The steel core of a motor's rotor is a stack 50 mm long. It carries the magnets' flux and passes their torque, 7.91 N m at peak, to the shaft. This is the sheet it is stacked from; 600,000 are needed a year.

- Shaft: 19.92 across, with one groove 4 wide whose floor lies 8 from the axis.
- Magnets: two rows of eight, each row 25 long. A magnet's inner face has a radius of 15.05 and spans 38.6°, with 45° from one to the next. They are bonded on, and the core must place them round the circle.
- The rows are offset by 7.5° from each other, to smooth the torque.
- Inertia should be low.
- One tool should serve the whole stack.

Stamping makes the bore, the key and the magnet stops in one stroke sequence, where a solid core would need them milled. Plain DC01 carries the flux, and 1 mm sheet makes the stack from 50 pieces.

The ring is 30 mm outside and 20 mm inside, 5 mm of steel under the magnets and no more, for low inertia. Eight nibs, 1.5 mm wide and 0.7 mm high, stand in the 1.68 mm gaps between the magnets. A tongue 3.9 mm wide reaches 1.8 mm into the shaft's groove and stops 0.2 mm above its floor. At peak each sheet passes 7.91 / 0.01 / 50 = 16 N there, even without the adhesive.

The nibs sit 3.75° off symmetry about the tongue. Half the sheets are stacked turned over, which moves their nibs 3.75° the other way. That gives the 7.5° offset with a single die.

The part in build123d (millimetres):

```python
"""Rotor lamination. The ring of nibs is turned half the skew from symmetry about the tongue, so the rear row is the same sheet turned over"""

from build123d import *

CORE_SEAT = 20
CORE_KEY_W, CORE_KEY_DEPTH = 4, 2
POLES = 8
SKEW = 7.5
CORE_SHEET_T = 1
CORE_D, NIB_W, NIB_H = 30, 1.5, 0.7

with BuildPart() as sheet:
    with BuildSketch():
        Circle(CORE_D / 2)
        with PolarLocations(CORE_D / 2, POLES, (SKEW + 360 / POLES) / 2):
            RectangleRounded(2 * NIB_H, NIB_W, 0.3)
        Circle(CORE_SEAT / 2, mode=Mode.SUBTRACT)
        with Locations((0, CORE_SEAT / 2)):
            RectangleRounded(CORE_KEY_W - 0.1, 2 * CORE_KEY_DEPTH - 0.4, 0.5)
    extrude(amount=CORE_SHEET_T)

result = sheet.part
```
